This piece ties the front right corner of a sliding-ear rack shelf to its post. We need 10,000 a year.

Datum: inner face of the tray's side wall (x 0, outwards positive), post's front face (y 0, rearwards positive), mid height (z 0). Millimetres, pushed home.

- Post: M6 screws at x 12.75, z ±15.875. Panel limits: x 21.5, height 43.65.
- Tray: side wall 1.2 thick, starting at y 3.25; deck underside z 19.8, lip z -19.8, inside corner radii 1.5. The front wall, at y -2 to -0.8, ends at x -2.8, and above z 16 at x -14.8; in that notch the deck starts at y 2.
- M5 studs at y 25 and 50, z -10.5, reach 10.8 inwards. Their nuts clamp the bracket.
- A 6 wide slot in the side wall, z 0, y 17.3 to 72.7, is there to stop the travel.
- Another bracket begins at y 110.

It slides 50 forward. Fully out, it carries 156 N vertically and 125 N sideways. It goes in after the studs. Indoor air; it also carries the earth path.

The sideways load sets the thickness. Fully out, 125 N acts 50 mm from the ear's fold on a leg 36.1 mm high: in 2 mm strip, 125 x 50 / 24 = 260 MPa. That rules out S235, so I use S355MC, stamped in a progressive die, tumbled and zinc plated so that it conducts.

The leg is 108 mm long and stops 2 mm before the next bracket. Its 82 x 5.3 mm slot leaves 1 mm beyond the studs at either end of travel, so the peg stops first. The peg is half sheared from the leg, 5 mm across and 1 mm high, and stays within the wall's thickness.

A 12 mm flange runs under the deck with 0.25 mm of play and shares the vertical load with the closely spaced studs. Its bend relief sits 18 mm behind the post face, away from the fold. There the top edge ramps down without a notch. The closed slot means the leg goes in aslant and swings onto the studs.

The model, in CadQuery:

```python
"""Front bracket right."""

import cadquery as cq

PANEL_W, EAR_H, EAR_CORNER = 482.6, 43, 3
RACK_PITCH_X, RACK_PITCH_Z = 465.1, 31.75
EAR_HOLE_L, EAR_HOLE_W = 9, 7
SHEET, STRIP = 1.2, 2  # tray, brackets
SHEET_R, STRIP_R = 1.5, 1.5 * STRIP  # inside their folds
FOLD, STRIP_FOLD = SHEET_R + SHEET, STRIP_R + STRIP
PLAY = 0.25  # above and below a bracket in the tray, before the coat
WIDTH = 442
HEIGHT = 42
END_SETBACK = 4
THREAD = 5
LEG_SLOT_W = 5.3
FRONT_TRAVEL = 50
FRONT_STUDS, FRONT_STUD_Z = (25, 50), -10.5  # under the wall's slot
PEG_Y = 70
PEG_D = 5
PEG_H = 1
EAR_TIP = (PANEL_W - WIDTH) / 2 + SHEET
EAR_HOLE_X = (RACK_PITCH_X - WIDTH) / 2 + SHEET
FRONT_LEG = 108
FRONT_FLANGE = 12
LEG_TOP = HEIGHT / 2 - SHEET - PLAY  # the outside of a flange
LEG_EDGE = HEIGHT / 2 - FOLD - PLAY  # an edge without a flange, clear of the tray's fold
LEG_CORNER, BLANK_CORNER = 2, STRIP / 2
RELIEF_W, RELIEF_Z = 3, LEG_TOP - STRIP_FOLD  # a flange's bend relief, and the centre of its round end
FRONT_RELIEF = 18  # well behind the ear, where a side load bends the leg least
NOSE_W, NOSE_Y = 5.5, END_SETBACK - STRIP  # the front flange runs on past its relief to the deck's edge
FRONT_SLOT_L = FRONT_TRAVEL + FRONT_STUDS[1] - FRONT_STUDS[0] + THREAD + 2  # the peg stops first
FRONT_SLOT_Y = (sum(FRONT_STUDS) + FRONT_TRAVEL) / 2


def angle_section(a, b):
    """A right-angled fold of the bracket strip, with its heel at the origin and legs a and b long."""
    return (
        cq.Sketch()
        .polygon([(0, 0), (a, 0), (a, STRIP), (STRIP, STRIP), (STRIP, b), (0, b), (0, 0)])
        .vertices(cq.selectors.NearestToPointSelector((0, 0, 0)))
        .fillet(STRIP_FOLD)
        .reset()
        .vertices(cq.selectors.NearestToPointSelector((STRIP, STRIP, 0)))
        .fillet(STRIP_R)
        .reset()
    )


def plain_bracket(length, flange, relief):
    """Ear toward +x, leg along +y, and behind the relief a flange toward -x."""
    bracket = (
        cq.Workplane("XY", origin=(0, 0, -EAR_H / 2))
        .placeSketch(angle_section(EAR_TIP + STRIP, length + STRIP).moved(cq.Location((-STRIP, -STRIP, 0))))
        .extrude(EAR_H)
        .edges("|Y and >X")
        .fillet(EAR_CORNER)
    )
    # room for the flange, with its bend relief
    bracket = bracket.cut(
        cq.Workplane("YZ")
        .moveTo(relief, RELIEF_Z)
        .rect(length, EAR_H, centered=False)
        .extrude(-STRIP)
        .moveTo(relief + RELIEF_W / 2, RELIEF_Z)
        .circle(RELIEF_W / 2)
        .extrude(-STRIP)
    )
    # flange
    bracket = bracket.union(
        cq.Workplane("XZ", origin=(0, length, 0))
        .placeSketch(angle_section(flange, LEG_TOP).moved(cq.Location((0, LEG_TOP, 0), (0, 0, 1), 180)))
        .extrude(length - relief - RELIEF_W)
    )
    # rack holes
    return bracket.cut(
        cq.Workplane("XZ")
        .pushPoints([(EAR_HOLE_X, -RACK_PITCH_Z / 2), (EAR_HOLE_X, RACK_PITCH_Z / 2)])
        .slot2D(EAR_HOLE_L, EAR_HOLE_W)
        .extrude(STRIP)
    )


bracket = plain_bracket(FRONT_LEG, FRONT_FLANGE, FRONT_RELIEF)

# the top edge ramps down round the fold to the leg, with no notch where a side load bends it most
bracket = bracket.cut(
    cq.Workplane("YZ")
    .moveTo(STRIP_R, LEG_EDGE)
    .rect(FRONT_RELIEF - STRIP_R, EAR_H, centered=False)
    .extrude(-STRIP)
)
ramp = EAR_H / 2 - LEG_EDGE
helix = cq.Workplane(
    obj=cq.Wire.makeHelix(4 * ramp, ramp, STRIP_R, center=cq.Vector(STRIP_R, STRIP_R, LEG_EDGE))
).rotate((STRIP_R, STRIP_R, 0), (STRIP_R, STRIP_R, 1), 180)
bracket = bracket.cut(
    cq.Workplane("XZ", origin=(0, STRIP_R, 0))
    .moveTo(-STRIP / 2, LEG_EDGE + ramp)
    .rect(2 * STRIP, 2 * ramp)
    .sweep(helix, isFrenet=True)
)

# room for the lip, and the slot that runs on the two studs
bracket = bracket.cut(
    cq.Workplane("YZ")
    .moveTo(STRIP_R, -LEG_EDGE - EAR_H)
    .rect(FRONT_LEG, EAR_H, centered=False)
    .extrude(-STRIP)
    .edges("|X")
    .fillet(BLANK_CORNER)
)
bracket = bracket.cut(
    cq.Workplane("YZ")
    .moveTo(FRONT_SLOT_Y, FRONT_STUD_Z)
    .slot2D(FRONT_SLOT_L, LEG_SLOT_W)
    .extrude(-STRIP)
)

# the flange's nose
bracket = bracket.union(
    cq.Workplane("XY", origin=(0, 0, LEG_TOP))
    .moveTo(-FRONT_FLANGE, NOSE_Y)
    .rect(NOSE_W, FRONT_RELIEF + RELIEF_W - NOSE_Y, centered=False)
    .extrude(-STRIP)
)

# corners that a hand meets
bracket = (
    bracket.edges("|Z")
    .filter(lambda edge: edge.Center().x < -STRIP_FOLD - PLAY)
    .fillet(BLANK_CORNER)
)
bracket = (
    bracket.edges("|X")
    .edges(cq.selectors.NearestToPointSelector((-STRIP / 2, FRONT_LEG, -LEG_EDGE)))
    .fillet(LEG_CORNER)
)

# the peg is half sheared out of the leg
peg = cq.Workplane("YZ").moveTo(PEG_Y, 0).circle(PEG_D / 2).extrude(PEG_H)
bracket = bracket.union(peg).cut(peg.translate((-STRIP, 0, 0)))

result = bracket
```
